The bottom plate of a small push-together forklift model ties its two sides together and holds the feet of the parts that stand on it. Datum: x runs rearward from the front axle, y from the centre plane.

- The side plates' inner faces are 49 mm apart. Each side is 3 mm thick and has two slots, 9.5 mm long and 3 mm high, centred at x = 6 and 75.
- Upright plates close the ends, with faces at x = −6.5 and 87.
- Two mast feet, each with a tab 9.5 long and 3 thick, enter from above at x = 0.5, y = ±11.25.
- Two motor supports, each with a tab 14.5 × 3, enter at x = 64, y = ±11.
- A knock on the mast can push its feet forward with about 33 N in all.
- Children assemble it by hand, without glue or tools. Dry indoor use.
- 20,000 a year.

Everything this plate joins is 3 mm sheet in 3 mm slots, so it is a flat laser-cut plywood plate too, 93.5 × 49 mm between its tabs.

Each side edge has two tabs. A solid tab forced into its slot would crush and then sit loose. Here the rear end of each tab is a finger about 2 mm thick, cut free on both sides over 7 mm, and it makes the tab 0.15 mm longer than the slot. The front end is solid and sets the plate's position. The face grain runs across the truck, along the fingers, so they bend without splitting.

The mast slots leave only 2.25 mm of wood at the front edge. That strip spans only the slot's 3 mm. The mast is backed higher up behind its left plate only, so one foot can take nearly all of the 33 N. This bends its strip to (33 × 3 / 8) / (3 × 2.25² / 6) = 4.9 MPa and shears the ends at 33 / (2 × 2.25 × 3) = 2.4 MPa, both below what plywood bears, so it would hold alone. It also lies against the front plate, which backs it. The four slots are plain rectangles, because the spring is in the tabs that enter them.

The part in CadQuery (millimetres):

```python
"""Floor."""

import cadquery as cq

T = 3  # sheet thickness, and width of every slot; set to each batch of sheet as measured
SHORT_TAB = 9.5
LONG_TAB = 14.5
TAB_PRESS = 0.15  # over its crowns a tab is this much longer than its slot, +-0.05 with the kerf set to each batch
TAB_LEAD, TAB_LEAD_L = 0.3, 1  # lead-in from tip to crown, 17 degrees
TAB_WAIST = 0.5  # from crown to root a finger falls back, clear of the slot's wall
FINGER = 2.3  # from the end of a tab to its relief slit
SLIT = 0.4
FREE_FINGER_L = 7  # inside the body, fingers are cut free on both sides
WHEELBASE = 75
GEARBOX_W = 18.8
INNER_Y = 24.5  # half the room between the sides
REAR_PLATE_X = 87
FLOOR_TABS_X = (6, WHEELBASE)
SEAT_PLAY = 0.2  # of the gearbox between its cheeks, the two motor supports
CHEEK_FOOT_X = 64
CHEEK_Y = (GEARBOX_W + SEAT_PLAY + T) / 2
MAST_X = -6.5
MAST_W = 14
SLOT_PITCH = 7.5
MAST_Y = 1.5 * SLOT_PITCH  # of each mast foot from the centre plane
MAST_MID_X = MAST_X + MAST_W / 2


def locating_tab(length):
    """A tab that stands toward +y on an edge, and the slits that let its finger spring.

    The left end is solid: it locates the tab and takes knocks. The right end has one long finger.
    """
    end_x = length / 2
    crown_x = end_x + TAB_PRESS
    root_x = crown_x - TAB_WAIST
    lead_radius = (TAB_LEAD**2 + TAB_LEAD_L**2) / (2 * TAB_LEAD)
    tab = (
        cq.Workplane("XY")
        .moveTo(-end_x, 0)
        .lineTo(-end_x, T - TAB_LEAD_L)
        .lineTo(-end_x + TAB_LEAD, T)
        .lineTo(crown_x - TAB_LEAD, T)
        .radiusArc((crown_x, T - TAB_LEAD_L), lead_radius)
        .tangentArcPoint((root_x, 0), relative=False)
        .close()
        .extrude(T)
    )
    slits = (
        cq.Workplane("XY")
        .moveTo(end_x - FINGER, T - FREE_FINGER_L / 2)
        .rect(SLIT, FREE_FINGER_L)
        .moveTo(root_x + SLIT / 2, (T - FREE_FINGER_L) / 2)
        .rect(SLIT, FREE_FINGER_L - T)
        .extrude(T)
    )
    return tab, slits


# Takes the mast's feet and the motor's cheeks, and closes the motor's room from below
floor = (
    cq.Workplane("XY", origin=(MAST_X, 0, 0))
    .box(REAR_PLATE_X - MAST_X, 2 * INNER_Y, T, centered=(False, True, False))
)

tab, slits = locating_tab(SHORT_TAB)
for x in FLOOR_TABS_X:
    place = (x, INNER_Y, 0)
    placed_tab, placed_slits = tab.translate(place), slits.translate(place)
    floor = floor.union(placed_tab).union(placed_tab.mirror("XZ"))
    floor = floor.cut(placed_slits).cut(placed_slits.mirror("XZ"))

mast_slots = (
    cq.Workplane("XY")
    .pushPoints([(MAST_MID_X, -MAST_Y), (MAST_MID_X, MAST_Y)])
    .rect(SHORT_TAB, T)
    .extrude(T)
)
cheek_slots = (
    cq.Workplane("XY")
    .pushPoints([(CHEEK_FOOT_X, -CHEEK_Y), (CHEEK_FOOT_X, CHEEK_Y)])
    .rect(LONG_TAB, T)
    .extrude(T)
)

result = floor.cut(mast_slots).cut(cheek_slots)
```
